The plunger of this small hand pump makes oil at up to 105 MPa for a crimping tool, driven by a lever through a 7.95 mm cross pin between cheeks 14 mm apart. With the outer face of the pump's gland as datum, the gland's 8.03 mm bore reaches 23.2 mm deep, an 8 x 2 O-ring lies between 24.7 and 27.5 mm, and the 8 mm pump bore ends at 43.5 mm; the pin's axis stands 9.3 mm outside the datum at the end of the pressure stroke, rises 11.1 mm, and wanders up to 0.8 mm to either side on its arc. The pressure stroke must end against the gland, the load is 5.3 kN, and 4,000 are needed yearly.

The rod slides through a seal at every stroke and the pin rubs in its eye, so the surface must be hard while the core stays tough: 16MnCr5, case-hardened to 58 HRC, the rod ground to 7.97 mm.

The length comes from the seal. Raised by 11.1 mm, the rod must still fill the O-ring, which ends 27.5 mm deep, and its tip has a 1.5 mm lead-in. That makes at least 40.1 mm. I take 41.5 mm, which leaves 2 mm to the bottom of the bore.

The eye is 13.5 mm across, so it fits between the cheeks, and its shoulder lands on the gland to end the stroke. A round hole would force the rod sideways as the pin swings. The slot is therefore 10.4 mm long and 8.15 mm high, with 1.2 mm of room on either side of the pin. An undercut at the shoulder lets the grinding wheel run out. Its fillet has a radius of only 0.3 mm, so it meets the shoulder at 7.97 mm across, no wider than the rod, and enters the gland's 8.03 mm bore, whose mouth is sharp. A 0.6 mm fillet would be 8.57 mm across there and strike the bore's edge 0.06 mm before the shoulder lands. The load presses on the 7.37 mm neck at 124 MPa, to which the pin's 0.8 mm offset adds 108 MPa on one side; the hardened steel bears that with the small fillet too.

The part in FreeCAD (millimetres):

```python
"""Plunger. The shoulder that meets the gland is at z = 0."""

import FreeCAD as App
import Part
from FreeCAD import Vector
from math import cos, radians, sin, tan

FLAT_Y = -26
PIVOT_Y = -47
LEVER_ANGLE = 19.5
LIFT_PIN = (-16.5, 14)
GLAND_H = 4
PLUNGER_D, PLUNGER_L, EYE_D, EYE_L, EYE_SLOT = 7.97, 41.5, 13.5, 16.5, (10.4, 8.15)  # the slot is greased
CENTRE_DEPTH = 2  # 60 degree centre hole in the rod's tip
CENTRE_D = 2 * CENTRE_DEPTH * tan(radians(30))


def undercut(d):
    """An undercut on a shank that ends against a shoulder at z = 0, from the shank to the shoulder.

    Its fillet ends no wider than the shank, so that it clears the sharp mouth of the gland's bore.
    """
    r = d / 2 - 0.3
    relief = Part.makePolygon([Vector(d / 2, 0, -2.5), Vector(r, 0, -1.4), Vector(r, 0, -0.3)])
    fillet = Part.Arc(
        Vector(r, 0, -0.3),
        Vector(d / 2 - 0.3 * cos(radians(45)), 0, -0.3 + 0.3 * sin(radians(45))),
        Vector(d / 2, 0, 0),
    )
    return relief.Edges + [fillet.toShape()]


def on_lever(x, y):
    """Where a point of the lever lies, seen from the pivot."""
    a = radians(LEVER_ANGLE)
    return x * cos(a) - y * sin(a), x * sin(a) + y * cos(a)


LIFT_Y = PIVOT_Y + on_lever(*LIFT_PIN)[1]
EYE_Z = FLAT_Y - GLAND_H - LIFT_Y  # the plunger's eye above its shoulder

shank = Part.makePolygon([
    Vector(0, 0, CENTRE_DEPTH - PLUNGER_L),
    Vector(CENTRE_D / 2, 0, -PLUNGER_L),
    Vector(PLUNGER_D / 2 - 0.6, 0, -PLUNGER_L),
    Vector(PLUNGER_D / 2, 0, 1.5 - PLUNGER_L),
    Vector(PLUNGER_D / 2, 0, -2.5),
])
head = Part.makePolygon([
    Vector(PLUNGER_D / 2, 0, 0),
    Vector(EYE_D / 2, 0, 0),
    Vector(EYE_D / 2, 0, EYE_L - 1),
    Vector(EYE_D / 2 - 1, 0, EYE_L),
    Vector(0, 0, EYE_L),
    Vector(0, 0, CENTRE_DEPTH - PLUNGER_L),
])
profile = Part.Wire(shank.Edges + undercut(PLUNGER_D) + head.Edges)
plunger = Part.Face(profile).revolve(Vector(0, 0, 0), Vector(0, 0, 1), 360)

slot_l, slot_w = EYE_SLOT
x, r = (slot_l - slot_w) / 2, slot_w / 2
bottom_left = Vector(-x, -EYE_D, EYE_Z - r)
bottom_right = Vector(x, -EYE_D, EYE_Z - r)
top_right = Vector(x, -EYE_D, EYE_Z + r)
top_left = Vector(-x, -EYE_D, EYE_Z + r)
slot = Part.Wire([
    Part.LineSegment(bottom_left, bottom_right).toShape(),
    Part.Arc(bottom_right, Vector(x + r, -EYE_D, EYE_Z), top_right).toShape(),
    Part.LineSegment(top_right, top_left).toShape(),
    Part.Arc(top_left, Vector(-x - r, -EYE_D, EYE_Z), bottom_left).toShape(),
])
eye = Part.Face(slot).extrude(Vector(0, 2 * EYE_D, 0))

result = plunger.cut(eye)
Part.show(result)
```
